- Closes the open broad side of a surge arrester's shell for good. 40,000 a year.
- The shell is flame-retardant, glass-filled PBT, 14.5 mm deep inside. Positions are x from its wire end and z from its foot. The opening spans x 2.5 to 58.2 and z 7.5 to 77.1.
- Seven 2.0 mm holes face the cover at (19.5, 38.9), (39.5, 72.4), (50.3, 16.5), (40.7, 45.7), (39.1, 26.8), (22.2, 10.8) and (4.4, 8.9). Rib tops lie flush with the opening.
- Vertical terminal screws stand at x 12.5 and 32.5, under roofs at z 43.6 and 77.1. The shell's roof is missing on the cover's half, for 9.4 mm along x round each screw. Heads rise to 2.3 mm below the roof's top; drivers need a 7 mm hole.
- Wires enter along x at z 11 to 20 and 45 to 53, and must be steered into clamps 10 mm wide inside.
- No 12 mm finger may reach a screw.

A permanent joint to a PBT shell is cheapest as an ultrasonic weld, so the cover is moulded in the same PBT.

It is a 1.5 mm plate with seven studs. Each has a 1.9 mm pilot, 4 mm long, that finds its hole, and a root of 2.3 mm. The root is 0.3 mm too large for the hole, and that excess melts into a shear joint. Ridges 0.35 mm high melt onto the shell's rib tops between the studs.

Two hoods complete the roof over the screws. They are 2.2 mm thick, just clear of a raised head, and reach to within 0.1 mm of the shell's middle. Half of each 7 mm driver hole is cut in them, too small for a finger.

At each wire mouth a sloping cheek stands 2.25 mm in from the plate, which brings its side of the passage level with the clamp's opening. Two side windows, 7.6 × 4.5 mm, are also too small for a finger.

The model, in FreeCAD:

```python
"""Side cover. As moulded: its shear joints and energy directors melt into the shell."""

import math

import FreeCAD as App
import Part
from FreeCAD import Vector

WIDTH, HEIGHT = 17.5, 77.1
WALL, RIB, DRAFT, PLAY = 1.5, 1.2, 0.5, 0.15
SLOT_PLAY = 0.3                                       # at the shell's open face; the draft leaves PLAY at its far wall
HALF = WIDTH / 2
INNER = HALF - WALL
SEAM_X, SEAM_Z, ROOF_Z = 58.2, 7.5, 75
FLOOR = (57.4, 59.5)                                  # wall behind the plug
PLUG_Z = 36
ARM_TOP = 65.6
PITS = [(52.9, 62.5), (39.1, 45.7), (39.1, 26.8), (22.2, 10.8)]
PEG_D = 1.9
PEG_L = 4
SHEAR_D = 2.3
SHEAR_L = 1.5
RIDGE_W, RIDGE_H, SOLE_Z = 0.5, 0.35, 8.4             # energy directors, and the floor that carries the lowest
STEP_Z = 43.6
TERMINALS = [(12.5, STEP_Z), (32.5, HEIGHT)]
MITRE = 0.1 * math.tan(math.pi / 8)
TIER = [(-10, -12.8), (-9, -11.4), (-9, -5.5), (-8.9, -5.5), (-8.9, -3), (-6 + MITRE, -3), (-4.8, -1.8 - MITRE),
        (-4.8, 0)]                                    # end face, 0.1 clear of the shell
ACCESS_D, WINDOW_W, WINDOW_H, TERMINAL_PEG = 7, 7.6, 4.5, (7, -4.7)
HOOD_X = (-4.9, 4.5)                                  # the cover forms the near half of the roof round the screw hole
HEAD_H = 3.4
ROOF_T = 2.2                                          # keeps a fingertip off the live screw head
LUG_GAP = 2
SADDLE_T = 1.6
BAR_T = 2
CAGE_T = 2
CAGE_L = 12
CAGE_W = 14
CAGE_OPEN = 8.4
CAGE_LAP = 0.05
SADDLE_Z = -ROOF_T - 0.1 - HEAD_H - LUG_GAP
CAGE_STROKE = CAGE_OPEN - 0.1
CAGE_H = CAGE_OPEN + BAR_T + 0.2
CAGE_Z = SADDLE_Z - SADDLE_T - 0.15 - CAGE_STROKE - CAGE_H - 3 * CAGE_T - CAGE_LAP
BAR_Z = CAGE_Z + CAGE_T + CAGE_OPEN + BAR_T / 2
POCKET_X = CAGE_L / 2 + SLOT_PLAY
MOUTH = [(-10.2, CAGE_Z + CAGE_T - 0.6), (-POCKET_X, CAGE_Z + CAGE_T), (-POCKET_X, BAR_Z - BAR_T / 2 + 0.1), (-10.2, BAR_Z + 0.5)]
PEGS = [(x + TERMINAL_PEG[0], z + TERMINAL_PEG[1]) for x, z in TERMINALS] + [(50.3, 16.5), (40.7, 45.7), *PITS[2:], (4.4, 8.9)]
LEG_X = 44.2
BOARD_Z = 64.3


def extrude_polygon(points, direction):
    return Part.Face(Part.makePolygon(points + points[:1])).extrude(direction)


def drafted_rect(x0, x1, z0, z1, length, angle=DRAFT):
    """Block on the cover's inner face: it narrows away from that face."""
    inset = length * math.tan(math.radians(angle))
    return Part.makeWedge(x0, -INNER, z0, z0 + inset, x0 + inset,
                          x1, -INNER + length, z1, z1 - inset, x1 - inset)


def drafted_circle(x, y, z, radius, length, angle=DRAFT):
    """Round peg or pit from y toward +y: it narrows on the way."""
    end_radius = radius - length * math.tan(math.radians(angle))
    return Part.makeCone(radius, end_radius, length, Vector(x, y, z), Vector(0, 1, 0))


def base_outline():
    tiers = [[(x + dx, z + dz) for dx, dz in TIER] for x, z in TERMINALS]
    hood_end = TERMINALS[0][0] + HOOD_X[1] - 0.1
    x, z = TERMINALS[1]
    mouth_x, mouth_top = x - 9.1, z + MOUTH[2][1]
    arm_z = ARM_TOP + 1.1
    arm_x = FLOOR[0] + (SEAM_X - FLOOR[0]) * (ROOF_Z - arm_z) / (ROOF_Z - ARM_TOP)
    return [(tiers[0][0][0], SEAM_Z + 0.1), *tiers[0],
            (hood_end, STEP_Z), (hood_end, STEP_Z - 1.4), (mouth_x, STEP_Z - 1.4), (mouth_x, mouth_top),
            (tiers[1][0][0], mouth_top), *tiers[1], (44.6, HEIGHT), (46.4, ROOF_Z), (FLOOR[0], ROOF_Z),
            (arm_x, arm_z), (SEAM_X - 0.1, arm_z), (SEAM_X - 0.1, SEAM_Z + 0.1)]


def mouth_cheeks(z0, z1):
    """Funnel cheeks on the near wall, which steer the wire past the cage's side."""
    funnel = [(TIER[1][0], -INNER), (-POCKET_X, -INNER), (-POCKET_X, -(CAGE_W / 2 - CAGE_T)), (-POCKET_X - 0.6, -(CAGE_W / 2 - CAGE_T))]
    return [extrude_polygon([Vector(x + dx, y, step + z0) for dx, y in funnel], Vector(0, 0, z1 - z0))
            for x, step in TERMINALS]


def weld_lines():
    """Middles of the walls and ribs that the cover is welded to, as (x, x, z, z)."""
    wall = POCKET_X + RIB / 2
    return [(10, FLOOR[0] - 1, SOLE_Z - 0.5, SOLE_Z - 0.5), (FLOOR[0] + 0.35, FLOOR[0] + 0.35, SOLE_Z, BOARD_Z), (23, LEG_X, PLUG_Z, PLUG_Z),
            (47, FLOOR[0] - 1, ROOF_Z - 0.65, ROOF_Z - 0.65),
            *[(x + dx, x + dx, z + low, z + high) for x, z in TERMINALS
              for dx, low, high in [(wall, BAR_Z + 2, SADDLE_Z), (wall, CAGE_Z + 5, BAR_Z - 2), (-8.8, BAR_Z + 1, -14)]]]


cover = extrude_polygon([Vector(x, -INNER, z) for x, z in base_outline()], Vector(0, -WALL, 0))
for x, z in TERMINALS:
    cover = cover.cut(Part.makeBox(WINDOW_W, WALL, WINDOW_H, Vector(x - WINDOW_W / 2, -HALF, z - RIB - WINDOW_H)))

details = []
for x, z in TERMINALS:                                # hoods
    hood = drafted_rect(x + HOOD_X[0] + 0.1, x + HOOD_X[1] - 0.1, z - ROOF_T, z, INNER - 0.1)
    access = Part.makeCylinder(ACCESS_D / 2, 2 * (ROOF_T + PLAY), Vector(x, 0, z - ROOF_T - PLAY))
    details.append(hood.cut(access))
for d, length in [(PEG_D, PEG_L), (SHEAR_D, SHEAR_L)]:
    details += [drafted_circle(x, -INNER, z, d / 2, length) for x, z in PEGS]
for x0, x1, z0, z1 in weld_lines():
    details.append(drafted_rect(x0 - RIDGE_W / 2, x1 + RIDGE_W / 2, z0 - RIDGE_W / 2, z1 + RIDGE_W / 2, RIDGE_H, angle=30))
details += mouth_cheeks(MOUTH[1][1] + PLAY, MOUTH[2][1] - PLAY)
cover = cover.multiFuse(details)

for x, z in PITS + PEGS[:3]:
    cover = cover.cut(drafted_circle(x, -HALF, z, 0.8, 0.6, angle=30))

result = cover.removeSplitter()
Part.show(result)
```
